The drone stands on two skids, and this leg rises from one of them to the hub, leaning 20 degrees inward. Two per machine, 600 a year.

Stations along the leg, from the skid's axis:
- 13 mm: the leg's seat in the skid's tee. M4 cross bolt at 33, in the plane of the lean.
- 110 mm: a tee for the brace to the opposite leg. M4, fore and aft.
- 365 mm: a bracket for the tank. M6, in the plane of the lean.
- 613 mm: the floor of the hub's socket. M4 at 593, fore and aft.
- All four fittings have round bores of 25.1 mm, and two must slide along the leg to their places.

A 3 g landing with a full tank puts 357 N upright on the foot. The skid may slide outward on wet grass. Fertiliser, pesticide; every gram counts.

Two fittings slide into place, so the leg must be smooth and of one diameter throughout: plain 25 mm tube, sawn to 600 mm and cross-drilled in one jig. A welded or flanged leg would block them.

What remains to choose is wall and alloy. The worst case is a foot that slides freely, with no help from the brace. At the tank bracket the lever is 365 x sin 20° = 125 mm, so 357 N bends the leg with 45 N m. The M6 hole lies in the plane of bending and takes metal where it works hardest. With a 1 mm wall about 290 mm³ remains there, which gives roughly 150 MPa. The hole's edge sees more than that mean value, so I choose 7075-T6, which yields near 500 MPa, and keep the thin wall.

The holes are 4.5 mm for M4 and 6.6 mm for M6. Anodising protects the tube.

The part in build123d (millimetres):

```python
"""Rear leg."""

from build123d import *

CLEAR = {3: 3.4, 4: 4.5, 6: 6.6}  # clearance holes
LEG_D = 25
GEAR_WALL = 1
LEG_FROM = 13
LEG_L = 600
LEG_BOLT_IN = 20
BRACE_S = 110
BRACKET_S = 365
BASE = (Align.CENTER, Align.CENTER, Align.MIN)
CUT = Mode.SUBTRACT


def rod(d, start, end, mode=Mode.ADD):
    """A round boss or hole from start to end, in the part being built."""
    way = Vector(end) - Vector(start)
    with Locations(Plane(start, z_dir=way)):
        Cylinder(d / 2, way.length, align=BASE, mode=mode)


def tube(d, wall, start, end):
    rod(d, (0, 0, start), (0, 0, end))
    rod(d - 2 * wall, (0, 0, start), (0, 0, end), CUT)


def cross_hole(z, d=CLEAR[4], way=(0, 1, 0)):
    rod(d, Vector(0, 0, z) - Vector(way) * 40, Vector(0, 0, z) + Vector(way) * 40, CUT)


LEG_BOLTS = (LEG_FROM + LEG_BOLT_IN, LEG_FROM + LEG_L - LEG_BOLT_IN)


def make_front_leg():
    with BuildPart() as leg:
        tube(LEG_D, GEAR_WALL, LEG_FROM, LEG_FROM + LEG_L)
        cross_hole(LEG_BOLTS[0], way=(1, 0, 0))
        cross_hole(LEG_BOLTS[1])
        cross_hole(BRACKET_S, CLEAR[6], (1, 0, 0))
    return leg.part


with BuildPart() as leg:
    add(make_front_leg())
    cross_hole(BRACE_S)

result = leg.part
```
